At each end of a servo rotor's 152.4 mm stack of hubs and magnets, a ring has to close the stack and offer metal that can be drilled away for balancing. It sits on a 37.97 mm steel shaft, must stay tight at 3,000 rpm and 130 °C, may not draw flux from the magnets (outer radius 34.5 mm), and has to pass through a stator bore of 35.4 mm radius. Along the shaft, up to 6 mm is free at the rear end of the stack, but only 4 mm at the front, where the shaft has a collar. 6,000 are needed a year.

Steel would lead flux round the ends of the magnets, so the ring is aluminium. Aluminium outgrows the steel shaft, so the shrink fit has to be generous: the bore is 37.88 mm, 0.09 mm under the shaft. At 130 °C the difference in growth takes about 0.05 mm, and 0.04 mm stays.

At 20 °C, that fit stresses the ring by at most 0.09/38 × 71,000 = 170 MPa, and at −30 °C by about 210 MPa, which 7075-T6 carries easily.

The ring is 4 mm thick. Its 34 mm outer radius stays just under the magnets and clears the stator bore by 1.4 mm, while it puts the balancing metal as far out as it can go. It is turned from tube and parted off. All four edges have 0.5 mm chamfers, so it can go on either way round.

The model, in CadQuery:

```python
"""End ring."""

import cadquery as cq

CORE_BORE_R = 19
SEAT_R = CORE_BORE_R - 0.015  # the sintered hubs slide on cold and free of stress, keyed and bonded
RING_R, RING_T, RING_EDGE = 34, 4, 0.5
RING_BORE_R = SEAT_R - 0.045  # shrink fit that is still 0.04 tight at 130 C


result = (
    cq.Workplane("XY")
    .circle(RING_R)
    .circle(RING_BORE_R)
    .extrude(RING_T)
    .edges("%CIRCLE")
    .chamfer(RING_EDGE)
)
```
